Two posts stand beside a cable drum and keep a slack 1.6 mm cable in its groove; that makes 3,000 a year. Each carries a loose nylon sleeve, Ø6.5 outside, Ø5.5 inside and 28 mm long, that rolls if the cable touches it.

A post stands on a plate with an M3 thread, whose axis is 21.25 mm from the drum's axis. The drum is Ø35 and lies from 10.6 to 29.6 mm above the plate. The fitter must be able to set the gap between sleeve and drum anywhere from 0.2 to 0.8 mm in the aircraft, and it must then stay put under vibration. The post carries no steady load, only the brush of a slack loop and its own clamping.

The thread is fixed and the gap is not, so the post is an eccentric. Its Ø3.1 bore lies 0.3 mm off centre, and turning the post round the screw moves the sleeve by ±0.3 mm about the middle gap of 0.5. That covers the range with no slots or shims.

The stem is Ø5.3, 0.2 free in the sleeve. The thinnest wall beside the bore is 2.65 − 1.55 − 0.3 = 0.8 mm. An M3 screw clamps the whole length, and 1.5 kN makes a mean stress of 1500 / 14.5 = 103 MPa, so I choose 420 stainless, hardened and tempered.

A foot, Ø10 × 2, spreads that force on the plate and resists turning. A 0.6 mm radius joins it to the stem. The post is 31.2 mm long, so the sleeve spans the drum and keeps its end play.

It is turned from bar, and the off-centre bore is drilled in a jig.

The model, in build123d:

```python
"""Guard post."""

from build123d import *

LEAD_IN = 0.3
ROOT_R = 0.6  # between foot and stem
GUARD_L = 31.2
GUARD_BORE = 3.1
GUARD_THROW = 0.3
GUARD_STEM = 5.3
GUARD_FOOT = 10
GUARD_FOOT_T = 2
BASE = (Align.CENTER, Align.CENTER, Align.MIN)


def rims(part, *diameters):
    """The full circles of these diameters."""
    return part.edges().filter_by(GeomType.CIRCLE).filter_by(lambda e: e.is_closed and any(abs(2 * e.radius - d) < 1e-3 for d in diameters))


with BuildPart() as post:
    Cylinder(GUARD_FOOT / 2, GUARD_FOOT_T, align=BASE)
    Cylinder(GUARD_STEM / 2, GUARD_L, align=BASE)
    fillet(rims(post, GUARD_STEM).group_by(Axis.Z)[0], ROOT_R)
    chamfer(rims(post, GUARD_FOOT).group_by(Axis.Z)[-1], LEAD_IN)
    with Locations((0, GUARD_THROW)):
        Hole(GUARD_BORE / 2)

result = post.part
```
